Inside each belt track of a rescue robot, spacers hold two side plates 94 mm apart and carry the plastic rails on which the belt slides. A rail 8 mm thick lies against each plate and has 8.1 mm holes for the spacers; M4 screws come through both plates. In the worst case the 28 kg robot rests on one step edge under a single spacer, which then takes 275 N across its axis, half at each rail. Grit and water get in. The yearly need is 24.

One turned piece can do three jobs here: set the plates' distance, locate the rails and trap them. It is 6061 bar, 94 mm long and 12 mm thick, with both ends turned down to 8 mm over a length of 8 mm. The end fits the rail's hole, and the shoulder holds the rail against its plate, so the rails need no screws of their own.

An M4 thread, 11 mm deep, leaves 2 mm of wall in the thin end. Half of 275 N on the 38 mm² that remain makes 3.6 MPa in shear, so strength is no issue. Both ends are alike: the same collet set-up serves twice, and the fitter cannot put a spacer in the wrong way round. Small chamfers lead the ends into the rails.

The model, in build123d:

```python
"""Track spacer."""

from functools import cache
from build123d import *

SIDE_PLATE = 4
PITCH = {2: 0.4, 2.5: 0.45, 3: 0.5, 4: 0.7, 5: 0.8, 6: 1.0, 8: 1.25}  # ISO metric coarse
CORE = {2: 1.6, 2.5: 2.05, 3: 2.5, 4: 3.3, 5: 4.2, 6: 5.0, 8: 6.8}  # tap drills
LEAD_IN = 0.5
HULL_HALF = 174
INNER_Y, OUTER_Y = HULL_HALF + SIDE_PLATE, 272  # the faces of the track's room
SPACER_D, SPACER_END, SPACER_TAP = 12, 8, 11
RAIL_T = 8
DOWN = (Align.CENTER, Align.CENTER, Align.MAX)
OVER = Rot(180, 0, 0)


def bore(d, depth):
    """A hole that goes down from the current places."""
    Cylinder(d / 2, depth, align=DOWN, mode=Mode.SUBTRACT)


def core_depth(m, depth):
    return depth + 2 * PITCH[m]


def tapped(m, depth):
    """A blind thread with its core hole."""
    bore(m, depth)
    bore(CORE[m], core_depth(m, depth))


def corners(section):
    """The (radius, z) outline of a turned piece from its (diameter, z) or (diameter, z, chamfer) corners."""
    points, outline = [Vector(p[0] / 2, p[1]) for p in section], []
    for k, (p, given) in enumerate(zip(points, section)):
        outline += [p + (q - p).normalized() * given[2] for q in (points[k - 1], points[(k + 1) % len(points)])] if len(given) > 2 else [p]
    return [(p.X, p.Y) for p in outline]


def half_section(section):
    with BuildSketch(Plane.XZ) as sketch:
        with BuildLine():
            Polyline(*corners(section), close=True)
        make_face()
    return sketch.sketch


def spacer_section(length):
    return [(0, 0), (SPACER_END, 0, LEAD_IN), (SPACER_END, RAIL_T), (SPACER_D, RAIL_T, 0.3), (SPACER_D, length - RAIL_T, 0.3), (SPACER_END, length - RAIL_T), (SPACER_END, length, LEAD_IN), (0, length)]


def spacer(length):
    with BuildPart() as post:
        revolve(half_section(spacer_section(length)), Axis.Z)
        with Locations(Pos(0, 0, length), OVER):
            tapped(4, SPACER_TAP)
    return post.part


@cache
def make_track_spacer():
    return spacer(OUTER_Y - INNER_Y)


result = make_track_spacer()
```
